Each drive tray needs its identity where a technician can scan it with the drive out. The printed code and text, with the code's quiet zones, take 40 × 8 mm.

It goes on the inner face of the left steel wall, which is flat and galvanised. Measured from the front bezel's rear face and the wall's lower edge, the free field runs from 54 to 106 mm back and from 2 to 24 mm up. A round inspection sticker sits just ahead of it.

The drive slides in beside this wall with 0.25 mm of clearance when centred, and it mustn't catch or lift the label. Air at 5 to 60 °C passes over it for years. Plan for 200,000 a year, one on each tray.

Clearance settles the thickness. With 0.25 mm between wall and drive, a 0.1 mm film leaves 0.15 mm. A riveted or thick moulded plate would touch the drive.

I choose self-adhesive polyester film. It tolerates the warm air, takes print well and doesn't tear as paper does when a drive rubs past.

The outline is 44 × 10 mm, which gives the 40 × 8 mm print a margin of 2 mm at the ends and 1 mm above and below, so a small shift between printing and cutting doesn't touch the code. It fits the free field with room for placing by hand. Corners are rounded to 0.6 mm, because a sharp corner is where a label starts to lift. It's cut from the web with a steel-rule die.

CAD program (CadQuery, mm):

```python
"""Label."""

import cadquery as cq

FILM = 0.1
LABEL = (44, 10)
LABEL_R = 0.6

result = (
    cq.Workplane("XY")
    .rect(*LABEL)
    .extrude(FILM)
    .edges("|Z")
    .fillet(LABEL_R)
)
```
